- Job: guides the foot of a sliding steel column inside a fixed tube, and stops the column being pulled out.
- Column, measured up from its foot: 15.9 mm outside, bore 12.88, with an internal groove 13.9 across from 8 to 11 mm.
- Fixed tube: bore 17.0.
- Upper stop: a flat shoulder with a 16.15 opening, facing down, level with the column's foot at full height.
- Load: when somebody lifts the stand by its column, 1.54 kg hangs from this part, about 15 N.
- Motion: slides about 110 mm by hand, dry and without rattling.
- Goes in by hand, without tools or glue.
- 100,000 a year.

HDPE slides dry on steel and is soft enough to snap in, so one moulding does both jobs.

The head has to pass a 17.0 bore and still catch on a 16.15 opening. At 16.7 it has 0.15 mm of air per side and overlaps the shoulder by 0.275. That ring is about 14 mm², so 15 N presses on it with roughly 1 MPa. The head is 10 mm long, which steadies the column's foot.

The plug is 12.8 across and reaches 12 mm into the column. Its bead stands 0.45 proud, with a square shoulder at 8.25 that catches the groove's edge and a long taper above to lead it in. Going in, the bead is squeezed by 0.4 mm per side, about 6% of its radius. The part is hollow right through, with walls of about 1.5 to 2 mm.

The part in CadQuery (millimetres):

```python
"""Glide."""

import cadquery as cq

MOUNT_D = 15.875
INNER_WALL = 1.5
GLIDE_D, GLIDE_HEAD, GLIDE_PLUG, BEAD_AT, BEAD = 16.7, 10, 12, 8, 0.45
INNER_BORE = MOUNT_D - 2 * INNER_WALL

r, plug = GLIDE_D / 2, INNER_BORE / 2 - 0.05
glide = (
    cq.Workplane("XZ")
    .polyline([
        (r - 1.9, -GLIDE_HEAD), (r - 0.1, -GLIDE_HEAD), (r, 0), (plug, 0), (plug, BEAD_AT + 0.25),
        (plug + BEAD, BEAD_AT + 0.25), (plug + BEAD, BEAD_AT + 1), (plug - 0.4, GLIDE_PLUG),
        (plug - 1.6, GLIDE_PLUG), (plug - 1.45, -2), (r - 2.05, -3),
    ])
    .close()
    .revolve(360, (0, 0, 0), (0, 1, 0))
)
# outer rim of the foot, then the two corners of the step in the bore
glide = glide.faces("<Z").edges(cq.selectors.RadiusNthSelector(-1)).fillet(0.5)
glide = glide.edges(cq.selectors.BoxSelector((-1, -1, -3.5), (1, 1, -1.5))).fillet(0.8)

result = glide
```
